The plastic wheels of a children's ride-on turn on plain 12 mm steel axles and need a bearing at each end of the hub.

The seat in the hub is 16.0 mm in diameter at its mouth, narrows to 15.72 mm and is 14 mm deep. Beside the hub's face comes a washer 20 or 24 mm across, or on the driven wheels' inner side a drive hub that leaves a 2.1 mm space. The bearing must take the rubbing there too.

With a 30 kg rider, the more heavily loaded bearing of a wheel carries about 145 N at 85 rpm. In a proof test it sees up to 505 N. There is no lubrication and some dust. It must go in by hand press, without glue. Each toy has eight, so 80,000 a year.

Running dry on steel at low speed calls for acetal, which slides and wears well and moulds accurately. At 80,000 a year a small two-part mould is the cheap way.

The shank fills the 14 mm seat. With a 12.2 mm bore, 145 N gives 145 / (12.2 × 14) = 0.85 MPa, and the proof load 3.0 MPa, once the axle bears along the whole shank. In a new bush it doesn't: the bore is 0.29 mm wider at the hub's face than at the tip, so the axle bears on the tip first, at a much higher pressure, and wears it in. After 0.07 mm of wear half the shank carries the load, at 145 / (12.2 × 7) = 1.7 MPa, or 5.9 MPa in the proof test; the wheel gains only that little play. Whether the proof load dents the tip of a new bush is still to be tried. Sliding speed is only 0.05 m/s.

Outside, the shank is 16.08 mm at the flange and follows the seat's taper. It enters loosely and becomes 0.08 mm tight only as it seats, with a small chamfer at the tip to start it. The bore widens slightly toward the flange, so the core pin draws out.

A 22 × 2 mm flange runs on either washer and fits the 2.1 mm space on the driven side. It keeps the wheel's softer hub from rubbing, and its neighbour keeps the bush from creeping out.

The part in OpenSCAD (millimetres):

```openscad
// Wheel bush. The flange stands on z = 0, the shank points down.

$fn = 96;

shaft_d = 12;
play = 0.2;
bush_d = 16;
flange_d = 22;
flange_t = 2;
bush_tight = 0.08;
bush_taper = 0.14;
hub_out = 14;

r = (shaft_d + play) / 2;
big = (bush_d + bush_tight) / 2;
small = big - bush_taper;

rotate_extrude()
    polygon([
        [r + 1.2 * bush_taper, flange_t],
        [flange_d / 2, flange_t],
        [flange_d / 2, 0],
        [big, 0],
        [small, 0.5 - hub_out],
        [small - 0.4, -hub_out],
        [r, -hub_out]
    ]);
```
